- Servo half of a spring coupling in a robot's shoulder. It drives the arm, and lets it give way when knocked.
- Datum: rear face z = 0, on the servo's axis.
- Servo horn: two arms, 20 long, 10 wide, front face at z = 3.5, M2 threads at 7.5 either side of the axis.
- C-spring round the coupling: inner radius 12.2, 0.8 thick, from z = 2.75 to 9.75. Its ends pinch a lug 8 wide on each half.
- Arm shaft: its lug is 8 wide, from radius 9 to 14, z = 6.5 to 10. A flange behind it starts at z = 10. At rest the lugs of both halves point along +x, square to the horn's arms, which lie along y.
- The shaft's lug must swing 18° each way, then meet a solid stop.
- Torque: the spring gives from 0.2 N·m and reaches 0.34 at 18°. The servo stalls at 0.4.
- Room: a bore 31 across.
- 100 a year.

Small lugs under repeated knocks call for metal. Aluminium 6061 is light, and the piece is mostly round, so it is turned and then milled.

A 10.1 mm slot across the back straddles the horn. Its flanks carry the torque, and the two M2 screws only hold the hub on. The screw heads sink into 4 mm wells, clear of the shaft.

The body is 24 mm across, 0.2 mm inside the spring all round. A 28 mm flange, 2.5 mm thick, keeps the spring from walking toward the servo. The hub's lug stands in front of that flange, 3.5 mm high, with its flanks cut free at the root, so that no corner radius holds the spring ends off them. The ends are cut square to the strip, about 19° off the flanks, and bear on their inner edges.

Ahead of the lug, a notch gives the shaft's lug its 18° each way. Its sides lean by the same 18°, so the lug lands on a full face, not on an edge.

The model, in CadQuery:

```python
"""Slip hub."""

import math
import cadquery as cq

LEAD_IN = 0.5
CLEAR = {2: 2.4, 2.5: 2.9, 3: 3.4, 4: 4.5}  # ISO 273 clearance holes
HORN_FACE = 4.5
MINI_HORN_W, MINI_HORN_HOLES = 10, [(0, -7.5), (0, 7.5)]
SHOULDER_SERVO_X = 47.5  # face of the servo's case
SLIP_X, SLIP_L, SLIP_HUB_D, SLIP_FLANGE_T, SLIP_GRIP, SLIP_WELL_D = 48.5, 9.5, 24, 2.5, 2.3, 4
SAVER_D = 28
SAVER_GIVE = 18
LUG_W, LUG_H, LUG_ROOT, LUG_RELIEF, NOTCH_ROOT = 8, 3.5, 9, 3, 5.5

SLIP_SLOT, SLIP_SLOT_W = SHOULDER_SERVO_X + HORN_FACE - SLIP_X, MINI_HORN_W + 0.1
LUG_TOP = SLIP_FLANGE_T + LUG_H

hub = (
    cq.Workplane("XY")
    .circle(SAVER_D / 2)
    .extrude(LUG_TOP)
    .faces(">Z")
    .workplane()
    .circle(SLIP_HUB_D / 2)
    .extrude(SLIP_L - LUG_TOP)
    .faces(">Z")
    .chamfer(LEAD_IN)
)

# for the spring, whose ends lie on the lug
floor = cq.Workplane("XY", origin=(0, 0, SLIP_FLANGE_T))
lug = floor.box(2 * SAVER_D, LUG_W, SLIP_L, centered=(False, True, False))
reliefs = (
    floor.pushPoints([(LUG_ROOT + LUG_W / 2, y * (LUG_W + LUG_RELIEF) / 2) for y in (-1, 1)])
    .slot2D(LUG_W, LUG_RELIEF)
    .extrude(SLIP_L - SLIP_FLANGE_T)
)
seat = (
    floor.circle(SAVER_D)
    .circle(SLIP_HUB_D / 2)
    .extrude(SLIP_L - SLIP_FLANGE_T)
    .cut(lug)
    .union(reliefs)
)
hub = hub.cut(seat)

# the shaft's lug swings in this
give = math.radians(SAVER_GIVE)
side = [(x, LUG_W / 2 / math.cos(give) + x * math.tan(give)) for x in (NOTCH_ROOT, SAVER_D)]
corners = [(x, -y) for x, y in side] + side[::-1]
notch = cq.Sketch().polygon(corners + corners[:1]).vertices("<X").fillet(LUG_RELIEF / 2)
hub = hub.cut(
    cq.Workplane("XY", origin=(0, 0, LUG_TOP)).placeSketch(notch).extrude(SLIP_L - LUG_TOP)
)

# straddles the horn
hub = hub.cut(
    cq.Workplane("XY").box(SLIP_SLOT_W, 2 * SAVER_D, SLIP_SLOT, centered=(True, True, False))
)

result = (
    hub.faces(">Z")
    .workplane(origin=(0, 0, SLIP_L))
    .pushPoints(MINI_HORN_HOLES)
    .cboreHole(CLEAR[2], SLIP_WELL_D, SLIP_L - SLIP_SLOT - SLIP_GRIP)
)
```
